Three clamps hold a vibratory feeder's bowl to the round plate that drives it. A fitter eases them with a hand tool to turn the bowl, so they must grip at any angle. Please design the clamp, 900 a year.

Heights are from the plate's underside. The plate is 19 mm thick. The bowl's skirt, 3 mm thick, overlaps it from 14.5 mm up. Below the skirt, at each clamp, the plate has a flat pad, 38 mm wide, level with the skirt's outside at 153 mm from the axis. A radial M8 thread sits in the pad at 9.5 mm. At 24 N·m its screw pulls 15 kN.

Together the clamps must hold the bowl against ±320 N·m at about 130 Hz, with a friction of 0.15 between skirt and plate at 150 mm radius. Indoors, dry.

The clamp is a small bridge over the skirt's lower edge: a 4 mm heel bears on the pad and a 4 mm lip on the skirt. Between them the face is cut back by 1 mm. Without that the middle would sit on the pad and take the force from the lip.

The screw is halfway between heel and lip, so each gets half of the 15 kN. Counting only the skirt's grip on the plate, three clamps hold 3 × 7,500 N × 0.15 × 0.15 m = 506 N·m, against the 320 that they must.

The block is 19 mm high, like the plate. Its lip thus covers 15 to 19 mm and stays on the skirt, which starts at 14.5. It is also 19 mm wide and deep. A bore 14.5 mm across and 8.6 mm deep sinks the socket head by 0.6 mm and leaves 9.4 mm of steel under it.

It is milled from square bar of mild steel and zinc plated.

The model, in build123d:

```python
"""Bowl clamp. Its heel bears on the pad and its lip on the skirt; z is the bolt's axis, y is up."""

from build123d import *

CLEAR = {3: 3.4, 4: 4.5, 8: 9, 12: 13}
PLATE_T = 19
CLAMP_W, CLAMP_L, CLAMP_RELIEF, CLAMP_HEEL, CLAMP_LIP, CLAMP_EDGE = 19, 19, 1, 4, 4, 0.4
CLAMP_BORE_D = 14.5
CLAMP_BORE = 8.6
LOW = (Align.CENTER, Align.CENTER, Align.MIN)

with BuildPart() as clamp:
    Box(CLAMP_W, PLATE_T, CLAMP_L, align=LOW)
    chamfer(clamp.edges().group_by(Axis.Z)[-1], CLAMP_EDGE)
    with Locations((0, CLAMP_HEEL - PLATE_T / 2)):
        Box(CLAMP_W, PLATE_T - CLAMP_HEEL - CLAMP_LIP, CLAMP_RELIEF, align=(Align.CENTER, Align.MIN, Align.MIN), mode=Mode.SUBTRACT)
    with Locations((0, 0, CLAMP_L)):
        CounterBoreHole(CLEAR[8] / 2, CLAMP_BORE_D / 2, CLAMP_BORE)

result = clamp.part
```
